Stub axle that carries and drives one rear wheel of a sewer crawler. Positions are in mm outward from the crawler's middle plane.
- Bevel wheel, 17 bore with a 5 mm keyway, at 18 to 41. It drives the axle with up to 24 N m and must not creep inward.
- Bearing 6003 (17 x 35 x 10) at 41 to 51.
- Spur gear, 22 bore with a 6 mm keyway, at 51 to 68.9.
- Bearing 6004 (20 x 42 x 12) at 69 to 81. It is pressed on from the outer end.
- Two 19 mm lip seals at 82.3 to 96.3, their lips at 84.3 and 94.3. They slide on over the outer end.
- Wheel hub, 15 bore with a 5 mm keyway, at 98 to 126, with a 1 mm shim inboard of it, its bore chamfered 0.5 mm on the inner side to clear a root radius on the axle. The hub comes off from outside with hand tools.
- Wheel load up to 412 N, acting at 181.
- Sewage and grit outside the seals, grease inside.
- 400 a year.

Seal lips running in gritty water need a hard surface that doesn't rust, so I turn the axle from 420 stainless, mill the keyways, harden it and grind the seats.

The diameters step down outward from the 22 mm gear seat: 20 for the bearing, 19 for the seals, 15 for the hub. The 6004 therefore passes the seal track without scratching it. The track runs to 95 mm, past the outer lip, then falls in a 2 mm ramp to 17.2 mm that opens the lips as the seals go on. The 22 mm seat is also the shoulder for the 6003. For the 6004 it is too low: inside its 0.3 mm chamfer it reaches 21.4 mm, and that bearing wants 23.2. The spur gear can't back it instead: its hub ends 0.1 mm short of the shoulder, and its chamfered bore, 22.6 mm at the face, barely meets the 6003's inner ring, which is about 23 mm across. So the axle as drawn lacks a proper shoulder for the 6004. It must get a 24 mm collar from 67 to 69 mm, which inside the same chamfer reaches 23.4. The gear then goes on from the inner end, before the 6003, with its hub 2 mm shorter and its key and keyway 14 mm long, from 52 to 66 mm. On an axle made as drawn, the 6003's inner ring must be supported while the 6004 is pressed on, as the gear may be pushed against it.

A circlip groove ending at 18 mm holds the bevel wheel. An M6 thread in the outer end pulls the hub home; the axle stops at 125.5 mm, half a millimetre short of the hub's face, so the screw clamps the hub and not the axle.

The weakest section is the 15 mm seat where its keyway begins, at 99 mm. The moment is 412 x 82 = 34 N m on about 259 mm³, so 130 MPa, or about 150 together with the torque, which hardened 420 carries with plenty over.

The part in build123d (millimetres):

```python
"""Rear axle."""

from functools import cache
from build123d import *

SCREWS = {1.6: (0.35, 1.8, 3, 1.5), 2: (0.4, 2.4, 3.8, 1.5), 2.5: (0.45, 2.9, 4.5, 2), 3: (0.5, 3.4, 5.5, 2.5),
          4: (0.7, 4.5, 7, 3), 5: (0.8, 5.5, 8.5, 4), 6: (1, 6.6, 10, 5), 8: (1.25, 9, 13, 6), 10: (1.5, 11, 16, 8)}
LEAD_IN = 0.5  # chamfer on seats, spigots and shaft ends
KEY_DEPTH = {2: 1.2, 3: 1.8, 5: 3, 6: 3.5}
WHEEL_X = 90
LABYRINTH_L = 8
GALLERY_X = 51
AXLE_D, GEAR_SEAT_D, WHEEL_SEAT_D, WHEEL_SEAT_L, SHIM_T = 17, 22, 15, 35.5, 1
AXLE_BEARING, WHEEL_BEARING = (17, 35, 10), (20, 42, 12)  # 6003 in the body, 6004 in the seal carrier
AXLE_SEAL, AXLE_RAMP = (19, 32, 7), (2, 0.9)  # DIN 3760, two back to back; length and depth of their lead-in on the axle
INNER_BEARING_X, OUTER_BEARING_X = GALLERY_X - AXLE_BEARING[2], 69
TRACK_X, STUB_X = OUTER_BEARING_X + WHEEL_BEARING[2], WHEEL_X + LABYRINTH_L - SHIM_T
BEVEL_HUB_X = 18
HIGH = (Align.CENTER, Align.CENTER, Align.MAX)
CUT = Mode.SUBTRACT


def on_z(z, way, points):
    return [Plane((x, y, z), x_dir=(1, 0, 0), z_dir=(0, 0, way)).location for x, y in points]


def bore(places, d, depth, lead=0):
    with Locations(*places):
        Cylinder(d / 2, depth, align=HIGH, mode=CUT)
        if lead:
            Cone(d / 2, d / 2 + lead, lead, align=HIGH, mode=CUT)


def tapped(places, m, depth):
    """Blind threads, with the tap drill two pitches deeper."""
    bore(places, m, depth)
    bore(places, m - SCREWS[m][0], depth + 2 * SCREWS[m][0])


def prism(sketch, plane, start, end, mode=Mode.ADD):
    """A flat sketch, laid on the plane and extruded between two distances along its normal."""
    extrude(plane.offset(start) * sketch, amount=end - start, dir=plane.z_dir, mode=mode)


def stadium(half_span, radius):
    with BuildSketch() as sketch:
        SlotCenterToCenter(2 * half_span, 2 * radius)
    return sketch.sketch


def figure(*corners):
    """A closed outline. A corner (u, v, size) is chamfered if size is negative, rounded if it is positive."""
    with BuildSketch() as sketch:
        with BuildLine():
            Polyline(*[c[:2] for c in corners], close=True)
        make_face()
        for u, v, size in (c for c in corners if len(c) == 3):
            corner = sketch.vertices().sort_by_distance((u, v, 0))[0]
            if size > 0:
                fillet(corner, size)
            else:
                chamfer(corner, -size)
    return sketch.sketch


def turned(*corners, axis=Axis.Z, mode=Mode.ADD):
    """Revolves an outline of (radius, length) about Z or Y."""
    revolve((Plane.XZ if axis == Axis.Z else Plane.XY) * figure(*corners), axis, mode=mode)


def shaft_keyway(width, length, middle, floor):
    """A shaft's keyway to DIN 6885, toward +x."""
    prism(stadium((length - width) / 2, width / 2), Plane((floor, 0, middle), x_dir=(0, 0, 1), z_dir=(1, 0, 0)), 0, width, CUT)


AXLE_KEYS = {"bevel": (5, 22, 30), "gear": (6, 16, 60), "wheel": (5, 25, 111.5)}  # DIN 6885 A: width, length, middle
CIRCLIP_D, CIRCLIP_SLOT = 16.2, 1.1  # DIN 471 17 x 1
AXLE_STEPS = (AXLE_D, GEAR_SEAT_D - 0.02, WHEEL_BEARING[0], AXLE_SEAL[0], WHEEL_SEAT_D - 0.02)  # the wheel bearing passes the seals' track without touching it


def axle_keys(driven):
    """Each key's width, length and middle, and the radius of its keyway's floor."""
    seats = {"gear": GEAR_SEAT_D, "wheel": WHEEL_SEAT_D} | ({"bevel": AXLE_D} if driven else {})
    return {name: (*AXLE_KEYS[name], d / 2 - KEY_DEPTH[AXLE_KEYS[name][0]]) for name, d in seats.items()}


def axle(driven):  # z counts from the crawler's middle plane
    start, end = BEVEL_HUB_X - 3 if driven else INNER_BEARING_X, WHEEL_X + WHEEL_SEAT_L
    r, seat, journal, track, stub = (d / 2 for d in AXLE_STEPS)
    with BuildPart() as part:
        turned((0, start), (r, start, -LEAD_IN), (r, GALLERY_X), (seat, GALLERY_X, -0.3), (seat, OUTER_BEARING_X, -0.3), (journal, OUTER_BEARING_X), (journal, TRACK_X - LEAD_IN),
               (track, TRACK_X), (track, STUB_X - AXLE_RAMP[0]), (track - AXLE_RAMP[1], STUB_X), (stub, STUB_X, LEAD_IN), (stub, end, -LEAD_IN), (0, end))
        if driven:
            turned((CIRCLIP_D / 2, BEVEL_HUB_X - CIRCLIP_SLOT), (seat, BEVEL_HUB_X - CIRCLIP_SLOT), (seat, BEVEL_HUB_X), (CIRCLIP_D / 2, BEVEL_HUB_X), mode=CUT)
        for key in axle_keys(driven).values():
            shaft_keyway(*key)
        tapped(on_z(end, 1, [(0, 0)]), 6, 16)
    return part.part


@cache
def make_rear_axle():
    return axle(True)


result = make_rear_axle()
```
